The cap of a motor's position sensor keeps coolant off the optics and holds the signal connector. Heights count from its joint with the sensor's base, whose cross-shaped foot is 89 mm wide. M3 threads lie at (39.5, 24) mm and its quarter-turn repeats. The heads of M4 screws, 7 mm wide and 4 mm high, lie at (39.5, −24) mm and repeats; they must be reachable with the cap on. Inside, a 64 mm board with its plugs lies at 12 to 18 mm height, and leads loop up to 21 mm. The connector faces +x with its centre at 14.5 mm: a 35 × 20 mm plate, a 12 mm back and four 2.2 mm tapping screws, 29 mm apart across and 13 mm in height. A gasket 1.5 mm thick seals the joint, round a rim on the base that is 70.4 mm across and 1.5 mm high. The place is hit by coolant jets at about 85 °C. Yearly: 30,000.

The shape has towers, ribs and a side window, which a mould gives in one shot at this volume. PBT with 30 % glass stands the heat and holds tapping screws, but hot water-based coolant makes plain grades brittle in time, so it must be a grade stabilised against hydrolysis.

The body is an octagon, 76 mm across flats and 25.5 mm high, with 2.4 mm walls and 1° of draft. Its ceiling at 23.1 mm clears the lead loops. The foot follows the base's cross. Open 7.6 mm holes leave the M4 heads free, so the whole sensor comes off while its optics stay shut.

The M3 screws sit in U-shaped towers that seat them at 5.5 mm and stiffen the foot beside the gasket. A recess 1.2 mm deep squeezes the gasket by a fifth, and then plastic meets metal, so the screws can't crush it.

A flat block at x = 40.2 mm seats the connector; a slide forms its window. The screw holes are 6.2 mm deep where the wall is just under 5 mm thick, so two ribs behind them keep them blind and tight.

CAD program (CadQuery, mm):

```python
"""Encoder cap."""

from math import cos, hypot, radians, sin, sqrt, tan
import cadquery as cq

DRAFT = 2
CORNER = 22.5  # from a flat of the octagon to its corner
FOOT_SCREW, FOOT_R, FOOT_BLEND = (39.5, 24), 5, 4  # the foot is a cross, rounded about its eight screws
CAP_FOOT = 4
CAP_H = 25.5
CAP_FLATS = 76
CAP_CORNER = 3
CAP_EDGE = 1.5
CAP_DRAFT = 1
CAP_BLEND, TOWER_BLEND = 2.5, 1
CAP_WALL = 2.4
TOWER_W, TOWER_CHANNEL, TOWER_SEAT, TOWER_LOW, TOWER_SLOPE = 9.8, 6.4, 5.5, 9, 57
ENCODER_HEAD_HOLE = 7.6
BLOCK_X, BLOCK_W, BLOCK_H = 40.2, 38, 24.8
PANEL, PANEL_X = (12, 60, 0.3), -14.5
CAP_GASKET_FITTED = 1.2
CAP_GASKET_W = 3.5
SIGNAL_Z = 14.5
SIGNAL_SCREWS = (29, 13)
SIGNAL_WINDOW = 12.5
SIGNAL_PILOT = (1.7, 6.2)
SIGNAL_RIB = (6, 5)
CLEARANCE = {2: 2.4, 2.5: 2.9, 3: 3.4, 4: 4.5, 5: 5.5}  # ISO 273, medium


def turned(point, angle):
    """A point (x, y, ...) turned about the axis."""
    x, y, *rest = point
    c, s = cos(radians(angle)), sin(radians(angle))
    return (x * c - y * s, x * s + y * c, *rest)


def ring(point, count, start=0):
    """A point repeated evenly round the axis."""
    return [turned(point, start + 360 * k / count) for k in range(count)]


def both_sides(half):
    """An outline that is symmetric about x, from its corners below the x axis."""
    return [*half, *[(x, -y, *rest) for x, y, *rest in reversed(half) if y]]


CAP_SCREWS = ring(FOOT_SCREW, 4)
ENCODER_SCREWS = [(x, -y) for x, y in CAP_SCREWS]


def outline(corners):
    """A sketch through corners (x, y) or (x, y, radius)."""
    points = [corner[:2] for corner in corners]
    sketch = cq.Sketch().polygon([*points, points[0]])
    for x, y, *radius in corners:
        if radius:
            sketch = sketch.reset().vertices(cq.selectors.NearestToPointSelector((x, y, 0))).fillet(radius[0])
    return sketch.reset()


def octagon(flats, *radius):
    return ring((flats / 2, flats / 2 * tan(radians(CORNER)), *radius), 8)


def box_corners(length, width, radius):
    return both_sides([(-length / 2, -width / 2, radius), (length / 2, -width / 2, radius)])


def foot_corners():
    """The cross-shaped foot of the encoder."""
    far, near = (size + FOOT_R for size in FOOT_SCREW)
    arm = [(far, -near, FOOT_R), (far, near, FOOT_R), (near, near, FOOT_BLEND)]
    return [turned(corner, 90 * k) for k in range(4) for corner in arm]


def drafted(sketch, z0, z1, angle=DRAFT, blend=0.0):
    """The sketch at z0, drawn to z1 and narrowing by the draft angle; blend rounds the upper edge.

    A sketch that is drawn downwards must be symmetric about x.
    """
    plane = cq.Plane(origin=(0, 0, z0), xDir=(1, 0, 0), normal=(0, 0, 1 if z1 > z0 else -1))
    prism = cq.Workplane(plane).placeSketch(sketch).extrude(abs(z1 - z0), taper=angle)
    if blend:
        prism = prism.faces(">Z").edges().fillet(blend)
    return prism


def lean(height, angle=DRAFT):
    return abs(height) * tan(radians(angle))


def boss(d, z0, z1, angle=DRAFT):
    """A drafted boss or core pin from z0 to z1, d across at z1."""
    way = cq.Vector(0, 0, 1 if z1 > z0 else -1)
    return cq.Solid.makeCone(d / 2 + lean(z1 - z0, angle), d / 2, abs(z1 - z0), cq.Vector(0, 0, z0), way)


def placed(shape, points):
    """Copies of a shape at points (x, y)."""
    return cq.Workplane("XY").pushPoints(points).eachpoint(lambda loc: shape.moved(loc), True)


def cap_room_corners(margin=0):
    """The cap's inside at its rim: an octagon with a bay behind the signal receptacle."""
    flats, bay = CAP_FLATS - 2 * CAP_WALL + 2 * margin, BLOCK_X - CAP_WALL + margin
    half = flats / sqrt(2) - bay
    return [*octagon(flats, 1.5 + margin)[1:-1], (bay, -half, 1.5 + margin), (bay, half, 1.5 + margin)]


TOWER_REACH = (CAP_H - 2 - TOWER_LOW) / tan(radians(TOWER_SLOPE))


def cap_tower():
    """A screw tower about its screw: a U-shaped wall that rises along -x to the cap."""
    reach = TOWER_REACH
    wall = outline(both_sides([(-reach - 2, -TOWER_W / 2), (TOWER_W / 2, -TOWER_W / 2, TOWER_W / 2 - 0.1)]))
    channel = outline(both_sides([(-reach - 3, -TOWER_CHANNEL / 2 - 0.2), (TOWER_CHANNEL / 2 + 0.2, -TOWER_CHANNEL / 2 - 0.2, TOWER_CHANNEL / 2 + 0.1)]))
    above = (
        cq.Workplane("XZ")
        .polyline([(TOWER_W, TOWER_LOW), (TOWER_W, CAP_H + 1), (-2 * reach, CAP_H + 1), (-2 * reach, CAP_H - 2), (1 - reach, CAP_H - 2), (1, TOWER_LOW)])
        .close()
        .extrude(TOWER_W, both=True)
    )
    return (
        drafted(wall, CAP_FOOT - 1, CAP_H, CAP_DRAFT / 2)
        .cut(drafted(channel, CAP_H + 1, TOWER_SEAT, CAP_DRAFT / 2))
        .cut(above)
    )


def is_tower_root(edge, plane):
    """Whether an edge joins an outer flank of the tower on this plane to the wall or foot."""
    middle = plane.toLocalCoords(edge.positionAt(0.5))
    flank = TOWER_W / 2 - (middle.z - CAP_FOOT + 1) * tan(radians(CAP_DRAFT / 2))
    slope = TOWER_LOW + (1 - middle.x) * tan(radians(TOWER_SLOPE))
    return -TOWER_REACH < middle.x < 0 and abs(abs(middle.y) - flank) < 0.01 and middle.z < slope - 0.5


def cap_side_pins():
    """The signal receptacle's window, its pilot holes and a blind core in each rib, which a slide forms."""
    seat = cq.Workplane("YZ", origin=(BLOCK_X, 0, SIGNAL_Z))
    window = boss(SIGNAL_WINDOW, 1, -CAP_WALL - 1, CAP_DRAFT)
    pilot = boss(SIGNAL_PILOT[0], 1, -SIGNAL_PILOT[1], CAP_DRAFT / 2)
    pins = seat.rarray(SIGNAL_SCREWS[0], SIGNAL_SCREWS[1] / 2, 2, 3).eachpoint(lambda loc: pilot.moved(loc), True)
    return pins.add(window.moved(seat.plane.location))


cap = drafted(outline(foot_corners()), 0, CAP_FOOT, CAP_DRAFT, 0.5)
cap = cap.union(drafted(outline(octagon(CAP_FLATS, CAP_CORNER)), 1, CAP_H, CAP_DRAFT, CAP_EDGE))
# The octagon's outline on top of the foot
cap = (
    cap.edges()
    .filter(lambda e: abs(e.Center().z - CAP_FOOT) < 0.01 and hypot(e.Center().x, e.Center().y) < 41.5)
    .fillet(CAP_BLEND)
)

# Four screw towers, whose outer flanks flow into wall and foot
tower = cap_tower().val()
for k, screw in enumerate(CAP_SCREWS):
    plane = cq.Plane(origin=(*screw, 0), xDir=(*turned((1, 0), 45 + 90 * k), 0), normal=(0, 0, 1))
    cap = cap.union(cq.Workplane(obj=tower.moved(plane.location)))
    cap = cap.edges().filter(lambda e: is_tower_root(e, plane)).fillet(TOWER_BLEND)

# Block for the signal receptacle, with its flat seat
block = outline([(BLOCK_X - 12, -BLOCK_W / 2), (BLOCK_X + 1, -BLOCK_W / 2, 2.5), (BLOCK_X + 1, BLOCK_W / 2, 2.5), (BLOCK_X - 12, BLOCK_W / 2)])
cap = cap.union(drafted(block, 1, BLOCK_H, CAP_DRAFT))
cap = cap.cut(
    cq.Workplane("XY")
    .box(FOOT_R, BLOCK_W - 1, CAP_H, centered=(False, True, False))
    .translate((BLOCK_X, 0, CAP_FOOT))
)
cap = cap.cut(drafted(outline(box_corners(*PANEL[:2], 2)), CAP_H + 0.1, CAP_H - PANEL[2], 10).translate((PANEL_X, 0, 0)))

# Room and gasket recess
cap = cap.cut(drafted(outline(cap_room_corners()), 0, CAP_H - CAP_WALL, CAP_DRAFT, 0.8))
cap = cap.cut(drafted(outline(cap_room_corners(CAP_GASKET_W + 0.5)), 0, CAP_GASKET_FITTED))

# Two ribs keep the receptacle's screw holes blind
rib = drafted(outline(box_corners(*SIGNAL_RIB, 1)), CAP_H - CAP_WALL + 0.5, CAP_FOOT + 1, CAP_DRAFT / 2).val()
rib_x = BLOCK_X - SIGNAL_PILOT[1] - 1.2 + SIGNAL_RIB[0] / 2
cap = cap.union(placed(rib, [(rib_x, -SIGNAL_SCREWS[0] / 2), (rib_x, SIGNAL_SCREWS[0] / 2)]))

cap = cap.cut(placed(boss(ENCODER_HEAD_HOLE, CAP_FOOT + 2, -1, CAP_DRAFT / 2), ENCODER_SCREWS))
cap = cap.cut(placed(boss(CLEARANCE[3], -1, TOWER_SEAT + 0.5, CAP_DRAFT / 2), CAP_SCREWS))
cap = cap.cut(cap_side_pins())

result = cap
```
